Stopper for the filling hole of a robot mop's shallow water tank, opened by hand at every refill. The hole is 10 mm, through the 1.2 mm floor of a round-ended recess 27 long, 14.6 wide and 1.2 deep; it lies 7.3 mm from one end. A dust bin slides 0.2 mm above the recess's edge. The tank's bottom is 5.6 mm below the recess's floor. The stopper also carries a bought duckbill air valve, pressed in from above: flange 4 mm across and 0.6 thick, body 2.8 mm, reaching 4 mm down in all. Water pressure is under 0.1 kPa. We use 60,000 a year.

Only the plug's own squeeze holds and seals it, so it has to be soft and stay so in water. Silicone does that, and it is pressed in a simple two-part mould.

The neck is 10.4 mm across in the 10 mm hole and reaches 2.6 mm down, with a tapered end to find the hole. It is hollow, with a wall of about 1.5 mm, so it gives easily under the thumb and leaves room for the valve. The flange is 14 mm across and 1.2 thick: it fills the recess's depth and stays clear of the bin. A tab 7 mm wide reaches 15 mm from the middle along the recess, for lifting.

The valve's flange sits in a pocket 0.6 mm deep, level with the top. Its 2.8 mm body goes through a 2.6 mm hole, which grips it.

The model, in build123d:

```python
"""Tank plug. With a tab to pull it by, and a seat for the air valve.

The origin is on the hole's axis, at the floor on which the robot stands; z is up.
TANK_Z holds the heights of the tank's underside, the recess's floor and the recess's edge.
"""

from build123d import *

DRAFT = 1.0
TANK_Z = (1.8, 8.6, 9.8)


def stadium(length, width, at=(0, 0), angle=0):
    with BuildSketch() as s:
        with Locations(at):
            SlotOverall(length, width, rotation=angle)
    return s.sketch


def prism(sketch, z0, z1, draft=DRAFT, plane=Plane.XY):
    """The sketch at z0, extruded to z1 and narrowing by the draft on its way."""
    with BuildPart() as p:
        extrude(sketch, amount=abs(z1 - z0), taper=draft)
    solid = p.part if z1 > z0 else p.part.mirror(Plane.XY)
    return solid.moved(plane.location * Location((0, 0, z0)))


def boss(sketch, z0, z1, draft=DRAFT, plane=Plane.XY):
    add(prism(sketch, z0, z1, draft, plane))


def turned(points, at=(0, 0), arc=360, blend=0):
    """A profile of (radius, z) revolved about an upright axis; a part of a turn is centred on +x, and a blend rounds the second corner."""
    with BuildPart() as p:
        with BuildSketch(Plane.XZ.rotated((0, 0, -arc / 2 if arc < 360 else 0))) as s:
            Polygon(*points, align=None)
            if blend:
                fillet(s.vertices().sort_by_distance((*points[1], 0))[0], blend)
        revolve(axis=Axis.Z, revolution_arc=arc)
    return p.part.moved(Location(at))


_, rim_z, top = TANK_Z
with BuildPart() as p:
    add(turned([(1.3, top - 0.6), (2.1, top - 0.6), (2.1, top), (7, top), (7, rim_z), (5.2, rim_z), (5.2, 6.6), (4.7, 6), (3.7, 6), (3.6, rim_z - 0.2), (1.3, rim_z - 0.2)]))
    boss(stadium(11, 7, (0, -9.5), 90), rim_z, top, 0)

result = p.part
```
